Users connect their own vacuum pump to the back of a laboratory oven. This part is the connection, and carries the suction through the cabinet's rear panel. The panel's outer face is the datum.
- Outside: a KF25 flange to ISO 2861, 40 mm across, with a centring recess of 26.2 and a 15° back. There must be room behind it for the clamp.
- Panel: 1 mm steel, with a round hole of 20.4 that has two flats 18.4 apart.
- Inside: an M20 x 1.5 panel nut, 5 mm thick, over a 2 mm shim with a bore of 20.1.
- The oven's own line ends in an R1/4 taper fitting, whose shoulder lies 16 mm inside the datum. About 9 mm of its thread goes in.
- Screwing in that fitting must not turn the port.
- The passage must not throttle a line of 8 mm bore.
- Full vacuum, no corrosive vapours.
- 1,000 ovens a year, one in each.

Flange, panel thread and pipe thread share one axis, so a single turned piece replaces a flange, an adapter and the joint between them. I make it from 304, which needs no plating on its sealing face, and passivate it.

The flange's face stands 20 mm off the panel on a 28 mm neck. Some 15 mm of that neck is clear behind the flange, for the clamp. The neck's shoulder also bears on the panel, since it is wider than the 20.4 hole.

Inside, an M20 x 1.5 shank reaches 14 mm from the panel's outer face. Panel, shim and nut use 1 + 2 + 5 = 8 of them. Two milled flats, 18 across, sit in the panel's hole and take the twist when the line's fitting is tightened.

The bore is 11.8 mm throughout. That is the core for the Rp1/4 thread, so one drilling serves both, and it is wider than the 8 mm line. The thread is 13 mm deep, more than the fitting's 9.

The part in CadQuery (millimetres):

```python
"""Pump port. KF25 flange on an M20 bulkhead, tapped Rp1/4 inside."""

import math
import cadquery as cq

G14 = 13.157
G14_CORE = 11.8
G14_TAPPED = 13
BULKHEAD = 20
BULKHEAD_L = 14
BULKHEAD_FLATS = 18
BREAK = 0.5
LEAD_IN = 1
KF_D, KF_RECESS, KF_RECESS_H, KF_RIM, KF_TAPER, KF_NECK, KF_OUT = 40, 26.2, 2.5, 3, 15, 28, 20  # ISO 2861 KF25

cone = (KF_D - KF_NECK) / 2 * math.tan(math.radians(KF_TAPER))

flange = (
    cq.Workplane("XZ")
    .polyline([
        (0, 0),
        (KF_NECK / 2, 0),
        (KF_NECK / 2, KF_OUT - KF_RIM - cone),
        (KF_D / 2, KF_OUT - KF_RIM),
        (KF_D / 2, KF_OUT),
        (0, KF_OUT),
    ])
    .close()
    .revolve(360, (0, 0, 0), (0, 1, 0))
)
bulkhead = cq.Workplane("XY").circle(BULKHEAD / 2).extrude(-BULKHEAD_L)

port = (
    flange.union(bulkhead)
    .faces(">Z").workplane().cboreHole(G14_CORE, KF_RECESS, KF_RECESS_H)
    .faces("<Z").workplane().hole(G14, G14_TAPPED)
)
port = port.faces("<Z").edges(cq.selectors.RadiusNthSelector(-1)).chamfer(LEAD_IN)
port = port.faces("<Z").edges(cq.selectors.RadiusNthSelector(0)).chamfer(BREAK)

# The core's edge on the floor of the recess
port = (
    port.faces("%PLANE").faces(">Z[-2]")
    .edges(cq.selectors.RadiusNthSelector(0))
    .chamfer(BREAK)
)

# Two flats, square to x, that keep the port from turning in the panel's hole
flats = (
    cq.Workplane("XY")
    .pushPoints([(-BULKHEAD_FLATS, 0), (BULKHEAD_FLATS, 0)])
    .rect(BULKHEAD_FLATS, 2 * BULKHEAD_FLATS)
    .extrude(-BULKHEAD_L)
)

result = port.cut(flats)
```
